A vacuum glove box has a hinged cover over each glove port, and this part, welded to the front plate, carries its pin. The 6 mm clevis pin stands upright, 83 mm from the port's axis and 31.7 mm out from the plate, with its split-pin hole 46.8 mm from the head; on it turns a tongue 34 mm wide and 10 thick, which ends 5 mm past the pin, has its rear edge chamfered 2.5 mm, and should come to a stop a little past 100°. The cover weighs about 14 N and must be free to settle a few tenths of a millimetre onto its seal, O-rings of 4 mm cord have to roll past over a glove cuff of 68.8 mm radius, the outside is wiped with 70% ethanol, and 400 are needed a year.

A plain round hole would hold the cover at one height, and its seal would then be pressed harder on one side. So each ear has a slot for the pin, 6.5 mm long toward the plate and 6.1 across. The cover can settle flat but hardly moves sideways.

The part is a fork, sawn from 12 x 45 mm flat bar in 304 and milled. The 45 mm fits between the pin's head and its split pin. A 34.6 mm gap gives the tongue 0.3 mm each side and leaves ears of 5.2 mm, ample for 14 N.

The bar's 12 mm thickness puts its near face 77 mm from the port's axis, 8.2 from the cuff, so a 4 mm ring passes.

The gap's floor lies 6 mm behind the pin. The tongue's chamfered edge swings by at 5.6 mm, but its square front edge reaches 7.1 and lands on the floor at 103°. That saves a separate stop.

The part in FreeCAD (millimetres):

```python
"""Hinge bracket. A fork; the cover's heel stops on the floor of its slot.
Z = 0 is the plate's face and Z runs out from it; the pin stands along Y, and the port's axis is at X = -83."""

import FreeCAD as App
import Part
from FreeCAD import Vector

COLLAR_L = 26
GLOVE_T = 0.8  # the gloves lie behind the covers
COVER_T = 10
COVER_GAP = GLOVE_T - 0.1
COVER_FACE = COLLAR_L + COVER_GAP + COVER_T
PIN_HOLE, PIN_SLOT = 6.1, 6.5  # the fork is tacked in a jig that seats in the port's collar; its slots let the cover lie flat but not sag
BRACKET_T, BRACKET_H, BRACKET_SLOT, BRACKET_FLOOR = 12, 45, 34.6, 6
BRACKET_L = COVER_FACE + (BRACKET_T - COVER_T) / 2

pin_z = COVER_FACE - COVER_T / 2
bracket = Part.makeBox(BRACKET_T, BRACKET_H, BRACKET_L, Vector(-BRACKET_T / 2, -BRACKET_H / 2, 0))
slot = Part.makeBox(
    BRACKET_T, BRACKET_SLOT, COVER_FACE,
    Vector(-BRACKET_T / 2, -BRACKET_SLOT / 2, pin_z - BRACKET_FLOOR),
)

r = PIN_HOLE / 2
y = -BRACKET_H / 2
low = pin_z - (PIN_SLOT - PIN_HOLE) / 2
high = pin_z + (PIN_SLOT - PIN_HOLE) / 2
profile = Part.Wire([
    Part.LineSegment(Vector(r, y, low), Vector(r, y, high)).toShape(),
    Part.Arc(Vector(r, y, high), Vector(0, y, high + r), Vector(-r, y, high)).toShape(),
    Part.LineSegment(Vector(-r, y, high), Vector(-r, y, low)).toShape(),
    Part.Arc(Vector(-r, y, low), Vector(0, y, low - r), Vector(r, y, low)).toShape(),
])
pin_slot = Part.Face(profile).extrude(Vector(0, BRACKET_H, 0))

result = bracket.cut(slot).cut(pin_slot)
Part.show(result)
```
